Design the housing for the main bearing of a welding turntable, 400 a year. Heights are from the upper face of a 4 mm carrier sheet with a 67 mm hole, from which four notches, 7 mm wide, run outward to pass screws on a 75 mm circle.

Below the sheet hangs a worm reducer, its face at -4 mm. Its 59.96 mm spigot rises to -1.5 mm, and it has four M6 threads on a 75 mm circle. The bearing must be concentric with that spigot, and the same screws should hold housing, sheet and reducer.

The bearing is a 6205 (52 mm outside, 15 mm wide), lower face at 5 mm. A 32 x 52 x 5 mm lip seal belongs above it, against grit and spatter. The shaft's flange turns overhead, its underside at 28 mm. The bearing brings about 0.6 kN down and 0.7 kN sideways.

The reducer's spigot is the true centre, and the sheet only lies between. A collar of 66 mm therefore passes through the sheet's hole and fits over the spigot with a 60 mm bore. It is 3.7 mm long: that gives 2.2 mm of engagement and stops 0.3 mm short of the reducer, so the screws clamp the sheet.

All of it is round, so it is turned from S235 and blackened. Bearing and seal share one 52 mm bore, made slightly tight for the bearing. The bearing rests on a 3 mm shoulder at 5 mm height, which takes the weight. Above it, 1 mm stays free, then comes the seal, flush with the top at 26 mm. The shaft's flange clears that by 2 mm.

The hub is 62 mm outside, a 5 mm wall. The flange is 90 mm across and 9 mm thick, with four 6.6 mm holes.

The model, in CadQuery:

```python
"""Upper housing."""

from math import hypot
import cadquery as cq

HOUSING_FIT = 0.02  # interference of an N7 bore
LEAD_IN = 0.5
CLEAR = {3: 3.2, 4: 4.5, 5: 5.5, 6: 6.6, 8: 9, 10: 10.5}
RV_SPIGOT = 60
RV_PCD = 75
UPPER_BEARING = (25, 52, 15, 33.6)
HOUSING_D, UPPER_FLANGE_T, UPPER_HUB_D, UPPER_H, UPPER_SHOULDER = 90, 9, 62, 26, 5
UPPER_COLLAR_D, UPPER_COLLAR_H = 66, 3.7  # passes through the carrier sheet, onto the reducer's spigot


def contour(corners):
    """The (diameter, z) points of a turned outline; a third number at a corner is its chamfer."""
    points = []
    for k, (d, z, *size) in enumerate(corners):
        if not size:
            points.append((d, z))
            continue
        for other in (corners[k - 1], corners[(k + 1) % len(corners)]):
            share = size[0] / hypot((other[0] - d) / 2, other[1] - z)
            points.append((d + (other[0] - d) * share, z + (other[1] - z) * share))
    return points


UPPER_HOUSING = [
    (UPPER_BEARING[1] - 6, 0), (RV_SPIGOT, 0), (RV_SPIGOT, -UPPER_COLLAR_H, 0.3),
    (UPPER_COLLAR_D, -UPPER_COLLAR_H, LEAD_IN), (UPPER_COLLAR_D, 0), (HOUSING_D, 0, LEAD_IN),
    (HOUSING_D, UPPER_FLANGE_T, LEAD_IN), (UPPER_HUB_D, UPPER_FLANGE_T), (UPPER_HUB_D, UPPER_H, LEAD_IN),
    (UPPER_BEARING[1] - HOUSING_FIT, UPPER_H, LEAD_IN), (UPPER_BEARING[1] - HOUSING_FIT, UPPER_SHOULDER), (UPPER_BEARING[1] - 6, UPPER_SHOULDER),
]

body = (
    cq.Workplane("XZ")
    .polyline([(d / 2, z) for d, z in contour(UPPER_HOUSING)])
    .close()
    .revolve(360, (0, 0, 0), (0, 1, 0))
)
screw_holes = (
    cq.Workplane("XY")
    .polarArray(RV_PCD / 2, 45, 360, 4)
    .circle(CLEAR[6] / 2)
    .extrude(UPPER_FLANGE_T)
)

result = body.cut(screw_holes)
```
